Please design the fixed hook that holds the spray tank's lid shut. It is joined permanently to the HDPE tank, without a hole in it.

Measure forward from the front face of the filler neck, and up from the tank's top. A 3 mm radius fills the corner between the two. The lid carries a springy tongue whose inner face is 11.8 mm forward. Its barb, 16 mm wide, points back to 9.2 mm forward. The barb's upper face is at height 7 by the tongue and rises 10 degrees toward the neck, so that pull draws it in. When the lid is pushed down, the barb must ride over the hook by itself. An inner rim of the lid comes down to height 14.

The gasket pushes the lid up with about 100 N; shared with the hinge, some 55 N reaches the hook, for months on end. It lives among pesticide and fertiliser. 300 a year.

A permanent joint to an HDPE tank means welding, and that means HDPE. The hook has one profile throughout, so it is milled from plate, 22 mm wide to cover the 16 mm barb with 3 mm a side.

Its back lies flat on the neck from height 3 to 13, and a bevel clears the radius in the corner. The top, at 13, stays 1 mm under the lid's rim. The tip is 11.2 mm forward, 0.6 short of the tongue, so the barb is caught over 2 mm. The underside rises at the barb's own 10 degrees, so the two faces lie flat together and the gasket's push pulls the barb inward. Above the tip, a slope of 2.4 mm over 4 mm pushes the tongue aside as the lid closes.

HDPE creeps, so stress must stay low. The arm is about 4.6 mm thick at its root: 55 N x 6.2 mm / 78 mm³ = 4.4 MPa. A 4.2 mm radius eases the inner corner.

The model, in FreeCAD:

```python
"""Catch keeper, drawn where it sits on the drone: the neck's front face is at y = -104, the tank's top at z = 888, and forward is -y."""

import math
import FreeCAD as App
import Part
from FreeCAD import Vector

TANK_TOP = 888
NECK = (216, 112)
NECK_Y = -48
LID = (246, 140)


def tan(a): return math.tan(math.radians(a))


LID_FRONT = NECK_Y - LID[1] / 2
CATCH_T = 2.2
BARB_Z = TANK_TOP + 7
BARB_HOOK = 10
NECK_FRONT = NECK_Y - NECK[1] / 2
HOOK_TIP, HOOK_ROOT = LID_FRONT + CATCH_T + 0.6, NECK_FRONT - 4


def hook_line(y): return (y, BARB_Z + (y - LID_FRONT - CATCH_T) * tan(BARB_HOOK))


LID_KEEPER = [(HOOK_ROOT, TANK_TOP), (NECK_FRONT - 3, TANK_TOP), (NECK_FRONT, TANK_TOP + 3), (NECK_FRONT, BARB_Z + 6), (HOOK_TIP + 2.4, BARB_Z + 6), (HOOK_TIP, BARB_Z + 2), hook_line(HOOK_TIP), hook_line(HOOK_ROOT)]
HOOK_ROOT_R = 4.2
KEEPER_W = 22


def make_catch_keeper():
    points = [Vector(-KEEPER_W / 2, y, z) for y, z in LID_KEEPER]
    profile = Part.Face(Part.makePolygon(points + points[:1]))
    keeper = profile.extrude(Vector(KEEPER_W, 0, 0))
    root = Vector(0, *hook_line(HOOK_ROOT))
    root_edges = [e for e in keeper.Edges if e.CenterOfMass.distanceToPoint(root) < 0.01]
    return keeper.makeFillet(HOOK_ROOT_R, root_edges)


result = make_catch_keeper()
Part.show(result)
```
